Each jaw of a sack clamp swings through about 47° on its own shaft, 300 shafts a year. The shaft runs in two bought insert bearings with 20 mm bores, centred 320 mm apart; their inner rings reach 12.7 mm inward and 18.3 mm outward from those centres and are held by grub screws. Between them a sheet-metal jaw, 272 mm wide, is welded along the shaft. The jaw and its cylinder load the shaft with no more than 1.7 kN, most of it 118 mm from the middle. The jaw must not creep sideways, even if a grub screw works loose in the cement dust.

Sideways location comes from shoulders, so the grub screws needn't provide it. The middle of the shaft stays at the 22 mm of the bright bar, and a journal of 19.98 mm is turned on each end. That leaves a 1 mm shoulder, enough to meet the bearing's inner ring.

The thick part is 294 mm long and ends 0.3 mm short of each ring, so the bearings go on without being forced apart. It also leaves 11 mm beyond each edge of the jaw, which keeps weld heat and spatter off the journals. The whole shaft is 364 mm long and stands a little proud of the rings.

The 1.7 kN load bends the 22 mm section to about 60 MPa and the journal's shoulder to about 25 MPa. S355 carries that easily and welds to the jaw without preheating. Chamfers of 0.8 mm lead the bearings on.

The model, in FreeCAD:

```python
"""Jaw shaft."""

import FreeCAD as App
import Part
from FreeCAD import Vector

SHAFT_D = 22
SHAFT_JOURNAL_D = 19.98
SHAFT_BODY_L = 294
SHAFT_L = 364

edge = 0.8

journal = Part.makeCylinder(SHAFT_JOURNAL_D / 2, SHAFT_L, Vector(0, 0, -SHAFT_L / 2))
journal = journal.makeChamfer(edge, [e for e in journal.Edges if isinstance(e.Curve, Part.Circle)])
body = Part.makeCylinder(SHAFT_D / 2, SHAFT_BODY_L, Vector(0, 0, -SHAFT_BODY_L / 2))
shaft = body.fuse(journal).removeSplitter()

result = shaft
Part.show(result)
```
